- Locks two screw-in stop sleeves of a swivel unit so that their settings hold. Each must be released alone.
- Datum: midway between the sleeves on the housing face, y up, z outward.
- Sleeve necks Ø63.88 at x ±38. Behind each neck a Ø66 collar has its outer face at z 0.15 in the middle setting. The shell must end the collar's outward travel at 1.35 mm.
- Housing thread for holding the shell: M8, 18 deep, at y −7.5.
- Stop covers, Ø64, come down to z 11. Scale marks on the necks begin at z 9.8.
- Plug heads Ø14 at x −68, y ±32.
- Shocks of up to 8 kN run along a sleeve with an M60 × 1.5 thread.
- Wet with coolant; 800 needed a year.

A shock of 8 kN on a 1.5 mm pitch tries to turn a sleeve with at most 8,000 × 1.5 / 2π = 1.9 N m, before thread friction. The clamp only has to add a modest grip.

One spectacle-shaped plate holds both necks. It is laser-cut from 42CrMo4 plate, then faced, bored, drilled, slit and blackened. This steel lets the 3 mm bands round the Ø64 eyes spring back.

A T-shaped slit, 0.6 mm wide under the tongues and 2 mm between them, frees both. An M3 screw in each draws its own eye shut, so one stop can be set while the other stays locked. The eye grips before the tongue lands, and the landing protects the band from being overdrawn.

A pad 1.5 mm high stands on the housing under the M8 screw. It sets the plate's back where the collars must stop. The front at z 9.5 leaves the marks in view, though only the outer 1.6 mm of them at the inmost setting.

The part in CadQuery (millimetres):

```python
"""Clamp shell."""

import math
import cadquery as cq

BORE_X = 38  # from the datum to each sleeve's axis
STOP_TRAVEL = 1.35  # a sleeve's, each way from its middle setting
M3 = (3, 0.5, 2.5)
M3_CLEAR = 3.4
M3_TAP_DEPTH, M3_DRILL_DEPTH = 7, 8.5
DRILL_POINT = 140
BREAK = 0.4
COLLAR_ROOM = 3.2
CLAMP_SCREW_Z = -7.5
STOP_D = 64
COLLAR_H = 2
COLLAR_Z = STOP_TRAVEL - COLLAR_ROOM
SHELL_R, SHELL_T = 35, 8
SHELL_BACK = COLLAR_Z + COLLAR_H + STOP_TRAVEL  # its back ends the collars' travel outward
SHELL_FRONT = SHELL_BACK + SHELL_T
TONGUE_SLOPE, TONGUE_GAP = 3.5, 2
SLIT_Y, SLIT_W = 26, 0.6  # the slit as sawn, before the screws draw the tongues down
PINCH_X, PINCH_SEAT_Y, PINCH_POCKET = 4.2, 28.8, 6.4  # the tongues' M3 screws
SHELL_SLOT_W, SHELL_SLOT_END = 8.6, -22
PAD_W, PAD_Y, PAD_CLEAR_R = 24, (-31, 21), 33.5  # the pad that stands on the housing


def polar(r, degrees):
    return r * math.cos(math.radians(degrees)), r * math.sin(math.radians(degrees))


def drilled(origin, *steps):
    """The room of a stepped hole that runs from origin towards -y: (diameter, depth) steps and the drill's point."""
    corners, depth = [(0, 0)], 0
    for d, end in steps:
        corners += [(d / 2, -depth), (d / 2, -end)]
        depth = end
    point = steps[-1][0] / 2 / math.tan(math.radians(DRILL_POINT / 2))
    corners.append((0, -depth - point))
    return cq.Workplane("XY", origin=origin).polyline(corners).close().revolve(360, (0, 0, 0), (0, 1, 0))


def shell_corners():
    """The right half of the clamp shell's outline: the foot of its eye, where its tongue leaves the eye, and its top on the centre line."""
    x, y = polar(SHELL_R, 90 + TONGUE_SLOPE)
    return (BORE_X, -SHELL_R), (BORE_X + x, y), (0, y - (BORE_X + x) * math.tan(math.radians(TONGUE_SLOPE)))


foot, root, tip = shell_corners()
middle = SHELL_BACK + SHELL_T / 2
bores = [(-BORE_X, 0), (BORE_X, 0)]

shell = (
    cq.Workplane("XY", origin=(0, 0, SHELL_BACK))
    .moveTo(*foot)
    .threePointArc((BORE_X + SHELL_R, 0), root)
    .lineTo(*tip)
    .lineTo(-root[0], root[1])
    .threePointArc((-BORE_X - SHELL_R, 0), (-foot[0], foot[1]))
    .close()
    .pushPoints(bores)
    .circle(STOP_D / 2)
    .extrude(SHELL_T)
    .faces(">Z")
    .edges()
    .chamfer(BREAK)
)

pad = (
    cq.Workplane("XY", origin=(0, PAD_Y[0], 0))
    .box(PAD_W, PAD_Y[1] - PAD_Y[0], SHELL_BACK, centered=(True, False, False))
    .cut(cq.Workplane("XY").pushPoints(bores).circle(PAD_CLEAR_R).extrude(SHELL_BACK))
)
shell = shell.union(pad)

# The central screw's slot, and the T-shaped slit that frees the two tongues
slot = (
    cq.Workplane("XY")
    .center(0, (CLAMP_SCREW_Z + SHELL_SLOT_END) / 2)
    .slot2D(CLAMP_SCREW_Z - SHELL_SLOT_END + SHELL_SLOT_W, SHELL_SLOT_W, 90)
    .extrude(SHELL_FRONT)
)
slit = cq.Workplane("XY", origin=(0, SLIT_Y, 0)).box(
    2 * BORE_X, SLIT_W, SHELL_FRONT, centered=(True, False, False)
)
gap = cq.Workplane("XY", origin=(0, SLIT_Y, 0)).box(
    TONGUE_GAP, SHELL_R, SHELL_FRONT, centered=(True, False, False)
)
slit_break = (
    cq.Workplane("YZ", origin=(0, SLIT_Y + SLIT_W / 2, SHELL_FRONT))
    .polygon(4, 2 * (SLIT_W / 2 + BREAK))
    .extrude(BORE_X, both=True)
)
shell = shell.cut(slot).cut(slit.union(gap)).cut(slit_break)

# A screw through each tongue draws its eye shut
seat = cq.Plane(origin=(0, PINCH_SEAT_Y, middle), xDir=(1, 0, 0), normal=(0, 1, 0))
shell = shell.cut(
    cq.Workplane(seat).slot2D(2 * PINCH_X + PINCH_POCKET, PINCH_POCKET).extrude(SHELL_R)
)
above = PINCH_SEAT_Y - SLIT_Y
for x in (-PINCH_X, PINCH_X):
    shell = shell.cut(
        drilled(
            (x, PINCH_SEAT_Y, middle),
            (M3_CLEAR, above),
            (M3[0], above + M3_TAP_DEPTH),
            (M3[2], above + M3_DRILL_DEPTH),
        )
    )

result = shell
```
